- Job: floor of a robot arm's rotating turret. It ties the base joint to two upright side walls.
- Datum: joint axis, underside of this part.
- Joint: a 95 mm body passes up through. Its 115 mm flange bears on the underside with twelve M4 screws on a 102 mm circle, the first on the x axis; they reach 11 to 12 mm past the flange.
- Walls: inner faces at x = ±87 mm, y from −66 to 66. M5 screws at y = 0 and ±52, 4 mm pins at y = ±40, all 5 mm above the datum.
- Covers: M3 screws enter along y at x = ±55, y = ±92, also 5 mm up.
- A cross plate starts 10.5 mm above the datum.
- Room inside the covers: a rounded square of about 210 mm.
- Load: 157 N m about the axis, and as much tilting.
- 40 a year, indoors.

Everything meets this part either flat from below or edge-on, so a plate milled from 6061 does the job. It is 10 mm thick, which leaves 2.5 mm of metal on each side of the M5 threads in its edges and 0.5 mm under the cross plate.

The joint's torque is light work for its screws: 157 / 0.051 / 12 = 257 N each. The bore fits the joint's 95 mm body and centres it.

Four windows take out metal between bore and edges. They leave a 9 mm strip along each wall, while an M5 tap drill goes 12.4 mm deep. The windows therefore run only from y = 9 to 44, between the screws. The pins at y = 40 are short enough for the strip.

Only the cover screws need the plate at y = 92, so four 12 mm wide ears reach out to them and the edge between stays at y = 60.

The part in CadQuery (millimetres):

```python
"""Turret deck. z = 0 is the face that the arm stands on, 139 below the deck's underside."""

import cadquery as cq

DOWEL_FIT = 0.02
PITCH = {2: 0.4, 2.5: 0.45, 3: 0.5, 4: 0.7, 5: 0.8, 6: 1}
SLEEVE = 95
FLANGE_PCD = 102
FLANGE_COUNT = 12
FLANGE_M = 4
HOUSING_FLANGE = 5
DOWEL_DEPTH = 6
SEAT_BASE = 134
DECK = 10
DECK_X = 87
DECK_Y = 92
DECK_Z = SEAT_BASE + HOUSING_FLANGE
DECK_BOLTS = (-52, 0, 52)
DECK_DOWELS = (-40, 40)
EAR = 55


def corners(u, v):
    return [(u, v), (-u, v), (-u, -v), (u, -v)]


def mirrored(half):
    """The whole of an outline that is symmetric in its first coordinate."""
    return [*half, *[(-u, v) for u, v in reversed(half)]]


def tapped(face, points, m, depth):
    """Tapped holes along the normal of the face; the tap drill goes three pitches further."""
    places = face.pushPoints(points)
    thread = places.circle(m / 2).extrude(depth)
    drill = places.circle((m - PITCH[m]) / 2).extrude(depth + 3 * PITCH[m])
    return thread.union(drill)


def reamed(face, points, d, depth):
    """Reamed holes along the normal of the face, on a slightly deeper drilled hole."""
    places = face.pushPoints(points)
    ream = places.circle(d / 2).extrude(depth)
    drill = places.circle(d / 2 - 0.05).extrude(depth + 0.8)
    return ream.union(drill)


middle = DECK_Z + DECK / 2
underside = cq.Workplane("XY", origin=(0, 0, DECK_Z))

# plate with four ears
side = [(DECK_X, -60), (DECK_X, 60), (EAR + 6, 68), (EAR + 6, DECK_Y), (EAR - 6, DECK_Y), (EAR - 6, 60)]
deck = (
    underside.polyline(mirrored([*[(u, -v) for u, v in reversed(side[2:])], *side]))
    .close()
    .extrude(DECK)
    .edges("|Z and (not (>X or <X or >Y or <Y))")
    .fillet(9)
    .edges("|Z and (>X or <X or >Y or <Y)")
    .fillet(2)
)

# sleeve bore and windows
deck = deck.cut(underside.circle(SLEEVE / 2).extrude(DECK))
for u, v in corners(1, 1):
    window = (
        underside.polyline([(u * 78, v * 9), (u * 78, v * 44), (u * 47, v * 44), (u * 62, v * 9)])
        .close()
        .extrude(DECK)
        .edges("|Z")
        .fillet(4.5)
    )
    deck = deck.cut(window)

# flange bolts
deck = deck.cut(
    underside.polarArray(FLANGE_PCD / 2, 0, 360, FLANGE_COUNT).circle(FLANGE_M / 2).extrude(DECK)
)

# bolts and dowels in the flanks, skirt screws in the ears
for s in (1, -1):
    flank = cq.Workplane(cq.Plane(origin=(s * DECK_X, 0, middle), xDir=(0, 1, 0), normal=(-s, 0, 0)))
    ear_end = cq.Workplane(cq.Plane(origin=(0, s * DECK_Y, middle), xDir=(1, 0, 0), normal=(0, -s, 0)))
    deck = (
        deck.cut(tapped(flank, [(y, 0) for y in DECK_BOLTS], 5, 10))
        .cut(tapped(ear_end, [(-EAR, 0), (EAR, 0)], 3, 9))
        .cut(reamed(flank, [(y, 0) for y in DECK_DOWELS], 4 - DOWEL_FIT, DOWEL_DEPTH))
    )

result = deck
```
